On overload, a heat-sensitive strip in each pole of a circuit breaker must turn the common trip bar, so 600,000 are needed a year. Measured from its root, the strip lies on a level heater seat 5.3 mm long, held by two 2 mm rivets 3.1 mm out and 4 mm apart, and its free end presses down on a screw tip 29.3 mm out, which at 20 °C stands 0.1 mm below it. At about 140 °C it must have closed that gap and pushed the screw a further 0.83 mm, against an estimated 7 N, inside a chamber 11 mm wide whose roof is 2.5 mm above the seat; heavy overloads may briefly bring its free length to an estimated 325 °C.

Most of the heat reaches the strip at its root, yet the whole length has to bend. I use a bimetal with a copper layer in the middle, which carries the heat outwards before the root gets too hot. The side that expands more faces up, so the free end moves down.

The strip is 31 mm long and passes the screw by 1.7 mm. At the screw it moves about 0.009 mm per kelvin, so from 20 to 140 °C it would move 0.009 × 120 = 1.08 mm if free. The gap and the screw's travel use 0.93 mm. The remaining 0.15 mm becomes force: 10 mm wide, 1.2 mm thick and free over 24 mm, the strip has a stiffness of about 50 N/mm, which gives some 7 N. That is just what the bar needs, so the calibration has to be tested.

The 10 mm width leaves 0.5 mm a side in the chamber. The strip is blanked flat and riveted through two 2.1 mm holes, because brazing would anneal it.

CAD program (build123d, mm):

```python
"""Bimetal."""

from build123d import *

BOTH = (-1, 1)
TAIL_WIDE = 10
HEATER_T = 2
BIMETAL = (31, TAIL_WIDE, 1.2)
BIMETAL_HOLES, BIMETAL_RIVET = [Vector(3.1, s * 2) for s in BOTH], (2, HEATER_T + BIMETAL[2])


def slab(long, wide, t, r):
    with BuildPart() as p:
        with BuildSketch():
            RectangleRounded(long, wide, r)
        extrude(amount=t / 2, both=True)
    return p.part


with BuildPart() as p:
    add(Pos(BIMETAL[0] / 2, 0, BIMETAL[2] / 2) * slab(*BIMETAL, 1))
    with Locations(*BIMETAL_HOLES):
        Hole(BIMETAL_RIVET[0] / 2 + 0.05)

result = p.part
```
